In a robot vacuum's wheel drive this gear takes the motor's speed down and hands it on, turning at 1,700 rpm on a fixed 2 mm steel pin. Heights run from the face of the 4 mm boss that holds the pin below: the brass motor pinion (module 0.5, 10 teeth, shift +0.3) stands 12 mm away from −0.45 to 4.05, and the next wheel, in nylon (module 0.6, 40 teeth, shift −0.3), 16.2 mm away from 4.35 to 8.35, with its own 5.4 mm radius pinion below it. A second 4 mm boss comes down the pin to 7.65, ribs lie at −0.35 and the ceiling at 9.15; a stalled motor gives 23 mN m, the gearbox is greased, and 500,000 gears are needed a year.

The centre distances settle the teeth. At module 0.5, 12 mm takes 48 teeth, so the wheel has 38; at 0.6, 16.2 mm takes 54, so the pinion has 14. Both are one moulding in acetal, which runs well on brass and on nylon.

In a stall the wheel's teeth see 23 / 2.5 = 9 N and the pinion's 87 / 4.2 = 21 N. A wheel 3.4 mm wide is enough, and it stops 0.8 mm below the nylon wheel that overlaps it. The pinion is shifted by +0.3, which keeps its 14 teeth from being undercut, and the roots are round.

The upper boss reaches lower than the nylon wheel's top face. I recess the pinion's end round it, so the teeth still cover the whole mesh, and leave 0.15 mm of float at each end. The bore is 2.1 mm. The wheel is cored to a 1.8 mm web, so that it shrinks evenly and stays round.

The part in build123d (millimetres):

```python
"""First gear. The face of the boss below it, from which the brief's heights run, lies at z = 5.25."""

import math
from build123d import *

def polar(radius, angle, about=(0, 0)):
    return (about[0] + radius * math.cos(math.radians(angle)), about[1] + radius * math.sin(math.radians(angle)))


def lean(height, angle):
    return height * math.tan(math.radians(angle))


FINE_DRAFT = 0.6  # ribs, wide teeth and deep walls
LEAD_IN = 0.3
ROOT_FILLET = 0.5
MESHES = [(0.5, 10, 38), (0.6, 14, 40), (0.8, 11, 29), (1, 11, 25)]
SHIFT, BACKLASH, PRESSURE_ANGLE = 0.3, 0.22, 20  # shift and backlash in modules
PINION_FILLET, WHEEL_FILLET = 0.4, 0.55  # radii of the tooth roots, in modules
GEAR_1_Z = (5.4, 8.8, 13.7)  # back of the wheel, shoulder, end of the pinion; wheels that overlap stand 0.8 apart
GEAR_WEB, GEAR_RIM = 1.8, 1.6
PIN_D = 2
LONG_PIN_D = 3
GEAR_PLAY = 0.1
END_PLAY = 0.15
PIN_BOSS_R = 2
PIN_BOSS_Z = GEAR_1_Z[0] - END_PLAY
PIN_SEAT_Z = 12.9


def level(z):
    return Plane.XY.offset(z)


def disc(radius, z, centre=(0, 0)):
    with BuildSketch(level(z)) as outline:
        with Locations(centre):
            Circle(radius)
    return outline.sketch


def section(corners, centre=(0, 0)):
    """A half section of (radius, z) corners, to be revolved about the axis through centre; a third number rounds its corner."""
    with BuildSketch(Plane((*centre, 0), (1, 0, 0), (0, -1, 0))) as outline:
        with BuildLine():
            Polyline(*(corner[:2] for corner in corners), close=True)
        make_face()
        for x, z, radius in (corner for corner in corners if len(corner) == 3):
            fillet(outline.vertices().sort_by_distance((x, z))[0], radius)
    return outline.sketch


def bore(diameter, mouth, floor, centre=(0, 0), draft=0.0):
    """The half section of a hole with a lead-in at its mouth; the diameter holds at the floor."""
    way, top = math.copysign(1, floor - mouth), diameter / 2 + lean(abs(floor - mouth), draft)
    return section([(0, mouth), (top + LEAD_IN, mouth), (top, mouth + way * LEAD_IN), (diameter / 2, floor), (0, floor)], centre)


def all_round(edges, count, turn=0.0):
    """The face that these edges enclose when they are repeated round the z axis."""
    return Face(Wire([edge.rotate(Axis.Z, turn + 360 * k / count) for k in range(count) for edge in edges]))


def tip_radius(module, teeth, shift):
    return module * (teeth / 2 + 1 + shift)


def root_radius(module, teeth, shift):
    return module * (teeth / 2 - 1.25 + shift)


def toothed(module, teeth, shift, z, grow=0.0):
    """An involute spur outline with round roots and a tooth on +x; grow lays that much on all round."""
    alpha, pitch = math.radians(PRESSURE_ANGLE), module * teeth / 2
    base, tip, root = pitch * math.cos(alpha), tip_radius(module, teeth, shift) + grow, root_radius(module, teeth, shift) + grow

    def half(radius):
        roll = math.acos(min(base / radius, 1))
        thickness = module * (math.pi / 2 + 2 * shift * math.tan(alpha) - BACKLASH / 2)
        return math.degrees(thickness / (2 * pitch) + grow / base + math.tan(alpha) - alpha - math.tan(roll) + roll)

    blend = module * (PINION_FILLET if shift > 0 else WHEEL_FILLET)
    neck = math.sqrt(root * (root + 2 * blend))  # where the root's fillet meets the flank
    foot = max(base, neck)
    toe = half(foot) + math.degrees(math.atan(blend / neck))
    flank = [foot, (foot + tip) / 2, tip]
    with BuildLine(level(z)) as tooth:
        for side in (-1, 1):
            ThreePointArc(*(polar(r, side * half(r)) for r in flank))
            if foot > neck:
                Line(polar(neck, side * half(foot)), polar(foot, side * half(foot)))
            RadiusArc(polar(neck, side * half(foot)), polar(root, side * toe), side * blend)
        ThreePointArc(*(polar(tip, side * half(tip)) for side in (-1, 0, 1)))
        ThreePointArc(*(polar(root, angle) for angle in (toe, 180 / teeth, 360 / teeth - toe)))
    return all_round(tooth.edges(), teeth)


def drafted_teeth(module, teeth, shift, thick, thin):
    """Wide teeth, true to size halfway between their thick and thin ends. Pinion and wheel lean opposite ways, and so bear on their whole width."""
    grow = lean(abs(thick - thin) / 2, FINE_DRAFT)
    return Solid.make_loft([toothed(module, teeth, shift, z, way * grow).outer_wire() for z, way in ((thick, 1), (thin, -1))], ruled=True)


stage = 0
levels = GEAR_1_Z
nested = True

(module, _, teeth), (next_module, next_teeth, _) = MESHES[stage], MESHES[stage + 1]
back, shoulder, end = levels
way = math.copysign(1, shoulder - back)
rim, hub = root_radius(module, teeth, -SHIFT) - GEAR_RIM, root_radius(next_module, next_teeth, SHIFT) - (0 if nested else 0.4)
with BuildPart() as gear:
    extrude(toothed(module, teeth, -SHIFT, back), shoulder - back, dir=(0, 0, 1))
    if nested:
        extrude(toothed(next_module, next_teeth, SHIFT, shoulder), end - shoulder, dir=(0, 0, 1))
    else:
        add(drafted_teeth(next_module, next_teeth, SHIFT, shoulder, end))
    web = shoulder - way * GEAR_WEB
    revolve(section([(hub - 0.1, back), (rim, back), (rim - 0.1, web, ROOT_FILLET), (hub, web, ROOT_FILLET)]), Axis.Z, mode=Mode.SUBTRACT)
    low, high = min(back, end), max(back, end)
    if nested:  # the upper boss reaches into the pinion's end; the lower one stops short of the wheel
        ends = PIN_BOSS_Z + END_PLAY, PIN_SEAT_Z - END_PLAY
        for face, floor in zip((low, high), ends):
            if not math.isclose(face, floor):
                extrude(disc(PIN_BOSS_R + 0.25, face), floor - face, mode=Mode.SUBTRACT)
        low, high = ends
    revolve(bore((PIN_D if nested else LONG_PIN_D) + GEAR_PLAY, low, high), Axis.Z, mode=Mode.SUBTRACT)

result = gear.part
```
